This panel closes the right side of a robot's welded steel body behind the drive wheel. The origin is on the ground under the drive axle: x to the tail, y outward, z up, in mm.

It joins the front side panel at x 138, outer face y 228; the shelf's underside at z 493.5; and the tail panel, outer face x 558. The floor's edge is at y 222, z 166 to 196, as far as x 281. It widens to y 258 by x 317 and rises to z 250 by x 368. Overlap it, leaving 4 to 7 mm for sealant.

The tyre's inner face is at y 247, back to x 210. A castor turning at (460, 210) sweeps up to z 229.

Fit a sonar at x 385, z 326: two 18 mm eyes, 23 apart vertically, and M3 threads 26 × 50. Fit a push-in meter, 68 × 42, at x 460, z 415. Rain, jets and hands reach it. 200 a year.

The panel has to pass inside the tyre and then widen round the floor. One sheet does both with a joggle: flat at y 228, two opposite 45° bends between x 276 and 312, then flat at y 264. Its inner face stays about 4.5 mm from the floor's edge along the flats and 6 mm in the joggle, which suits the sealant.

I use 1.52 mm DC01, laser cut and folded, since it welds to the steel panels round it. The bends also stiffen the tall sheet.

The lower edge follows the floor: z 182 in front, then a slope up to z 230 from x 363 back. That still overlaps the floor's edge and just clears the castor.

The sonar gets two 19 mm holes and four of 3.4 mm. The meter snaps into a 68.4 × 42.4 mm window. The outline and the larger openings are brushed to a 0.3 mm chamfer, because hands reach them and coating is thin on a sharp edge.

CAD program (FreeCAD, mm):

```python
"""Right flank."""

import math
import FreeCAD as App
import Part
from FreeCAD import Vector

SIDES = (-1, 1)  # left, right
CLEAR = {3: 3.4, 4: 4.5, 5: 5.5, 6: 6.6, 8: 9, 10: 11}  # ISO 273 medium
RIVET_HEAD = 1
SKIN = 1.52
SEAM = 0.05  # root gap of a welded edge
EDGE_BREAK, BREAK_HOLE = 0.3, 7.5  # outer panels are brushed to this chamfer, on edges and on holes from this size on; small pieces are tumbled
FRAME_TOP = 492.5
SHELF_Z = FRAME_TOP + RIVET_HEAD + SKIN
SEAM_X, WAIST_Y, WAIST_X, BOX_Y, TAIL_X = 138, 228, 276, 264, 558
BOX_X = WAIST_X + BOX_Y - WAIST_Y
WAIST_LOW, BOX_LOW, STEP_X = 182, 230, 363
SIDE_SONAR_X, SIDE_SONAR_Z, SIDE_SONAR_SCREWS = 385, 326, (26, 50)
SONAR_EYE, SONAR_EYES = 18, 23
METER_X = 460
METER_Z = 415
METER = (68, 42)
UP = Vector(0, 0, 1)


def corners(w, h):
    return [(u * w / 2, v * h / 2) for u in SIDES for v in SIDES]


def hole(x, z, d):
    """A drill through the box side."""
    return Part.makeCylinder(d / 2, SKIN + 2, Vector(x, BOX_Y + 1, z), Vector(0, -1, 0))


def window(x, z, w, h, r):
    block = Part.makeBox(w, SKIN + 2, h, Vector(x - w / 2, BOX_Y - SKIN - 1, z - h / 2))
    return block.makeFillet(r, [e for e in block.Edges if e.BoundBox.YLength > 1])


def bend(centre, low, high, start):
    """A 45 degree bend with an inner radius of one thickness, from the angle start on."""
    base = Vector(centre.x, centre.y, low)
    sector = Part.makeCylinder(2 * SKIN, high - low, base, UP, 45)
    return sector.cut(Part.makeCylinder(SKIN, high - low, base, UP)).rotated(base, UP, start)


def break_edge(a, b, normal, size):
    """Wedges that chamfer the outline from a to b on both sides of the sheet."""
    along = (b - a).normalize()
    out = along.cross(normal) * size
    wedges = []
    for at, face in ((a, normal * size), (b - (b - a) - normal * SKIN, normal * -size)):
        at = at - along * (size / 2)
        points = [at + face - out * 2, at + out - face * 2, at + face + out]
        section = Part.Face(Part.makePolygon(points + points[:1]))
        wedges.append(section.extrude(along * ((b - a).Length + size)))
    return wedges


top = SHELF_Z - SKIN - SEAM
half = math.tan(math.radians(22.5))
box_back, waist_back = 2 * SKIN * half, SKIN * half  # from the corner to where the bend begins
c = math.sqrt(0.5)
slant = (BOX_X - WAIST_X) / c

box_x = BOX_X + box_back
box_low = WAIST_LOW + 4 + (BOX_LOW - WAIST_LOW - 4) * box_back / (STEP_X - BOX_X)
waist_x = WAIST_X - waist_back
waist_low = WAIST_LOW + 4 * waist_back / slant
slant_low = WAIST_LOW + 4 - 4 * box_back / slant
near = (WAIST_X + waist_back * c, WAIST_Y + waist_back * c)
far = (BOX_X - box_back * c, BOX_Y - box_back * c)

# normal, corners of the outer face, numbers of the edges that are bent
facets = [
    (Vector(0, 1, 0), [(box_x, BOX_Y, box_low), (box_x, BOX_Y, top), (TAIL_X, BOX_Y, top), (TAIL_X, BOX_Y, BOX_LOW), (STEP_X, BOX_Y, BOX_LOW)], (0,)),
    (Vector(-c, c, 0), [(*near, waist_low), (*near, top), (*far, top), (*far, slant_low)], (0, 2)),
    (Vector(0, 1, 0), [(SEAM_X, WAIST_Y, WAIST_LOW), (SEAM_X, WAIST_Y, top), (waist_x, WAIST_Y, top), (waist_x, WAIST_Y, WAIST_LOW)], (2,)),
]

sheets, wedges = [], []
for normal, points, bent in facets:
    ring = [Vector(*p) for p in points]
    ring.append(ring[0])
    sheets.append(Part.Face(Part.makePolygon(ring)).extrude(normal * -SKIN))
    for k, (a, b) in enumerate(zip(ring, ring[1:])):
        if k not in bent:
            wedges += break_edge(a, b, normal, EDGE_BREAK)

sheets.append(bend(Vector(box_x, BOX_Y - 2 * SKIN, 0), box_low, top, 90))
sheets.append(bend(Vector(waist_x, WAIST_Y + SKIN, 0), waist_low, top, -90))
panel = sheets[0].multiFuse(sheets[1:]).removeSplitter()

cuts = [hole(SIDE_SONAR_X + u, SIDE_SONAR_Z + v, CLEAR[3]) for u, v in corners(*SIDE_SONAR_SCREWS)]
cuts += [hole(SIDE_SONAR_X, SIDE_SONAR_Z + s * SONAR_EYES / 2, SONAR_EYE + 1) for s in SIDES]
cuts.append(window(METER_X, METER_Z, METER[0] + 0.4, METER[1] + 0.4, 1))
panel = panel.cut(cuts).Solids[0]

# Chamfers the panel's outline and openings on both sides; screw holes are drawn square
openings = [
    e
    for face in panel.Faces
    for wire in face.Wires
    if not wire.isSame(face.OuterWire) and wire.Length > math.pi * BREAK_HOLE
    for e in wire.Edges
]
panel = panel.makeChamfer(EDGE_BREAK, openings)
panel = panel.cut(wedges).removeSplitter()

result = panel
Part.show(result)
```
